An insect grid has 48 upright wires, evenly spaced on a 122 mm radius, alternately joined to two poles at 4 kV, and one wire shape should serve both: 1,440 a year. Each pole has a lower and an upper ring, 6 mm high and 245 mm apart between centres, to which its wires are spot welded; one pole's rings have their inner face at 129 mm radius, the other's their outer face at 115 mm, and opposite poles must stay 10 mm apart everywhere. Some wire ends also locate in insulators that touch the rings' outer edges, with holes 2.5 mm wide and 6 mm deep on 128 and 116 mm radii; the grid stands in rain and is brushed clean.

If the wires ran straight, they would stand 6 mm short of every ring, and a ring moved in to meet them would touch both poles. So each wire is cranked 6 mm sideways near both ends: turned one way it meets the outer rings, turned round it meets the inner ones. The middle stays on the common circle, 14 mm from its neighbours. At the rings the other pole's wires pass 12 mm away.

The wire is 2 mm 304 stainless, which spot welds well and doesn't rust. A 1 N push in the middle moves it about 0.5 mm, so brushing won't short the grid.

Each crank takes 12 mm of height, with bends of 4 mm radius, and starts about 3 mm clear of the ring. The weld therefore lies on straight wire.

The ends run 5 mm past the rings into the 6 mm holes. All wires have them, so there is only one bending program. Overall height is 261 mm.

The model, in build123d:

```python
"""Grid wire, upright: x = 0 is on the 122 mm circle, +x points to its own pole's rings, and z counts from the ground, with the rings' middles at 773 and 1018."""

from functools import cache
from build123d import *

GRID_WIRE = 2
GRID_RING = (2, 6)
GRID_CRANK = 6
GRID_Z = (773, 1018)
GRID_TIP = 5
X = Vector(1, 0, 0)
Z = Vector(0, 0, 1)
GRID_ENDS = (GRID_Z[0] - GRID_RING[1] / 2, GRID_Z[1] + GRID_RING[1] / 2)
GRID_BEND = 4
GRID_PATH = [(GRID_CRANK, GRID_ENDS[0] - GRID_TIP), (GRID_CRANK, GRID_Z[0] + 7), (0, GRID_Z[0] + 7 + 2 * GRID_CRANK), (0, GRID_Z[1] - 7 - 2 * GRID_CRANK), (GRID_CRANK, GRID_Z[1] - 7), (GRID_CRANK, GRID_ENDS[1] + GRID_TIP)]


@cache
def make_grid_wire():
    with BuildPart() as part:
        with BuildLine(Plane.XZ) as path:
            FilletPolyline(*GRID_PATH, radius=GRID_BEND)
        with BuildSketch(Plane((GRID_PATH[0][0], 0, GRID_PATH[0][1]), X, Z)):
            Circle(GRID_WIRE / 2)
        sweep(path=path.line)
    return part.part


result = make_grid_wire()
```
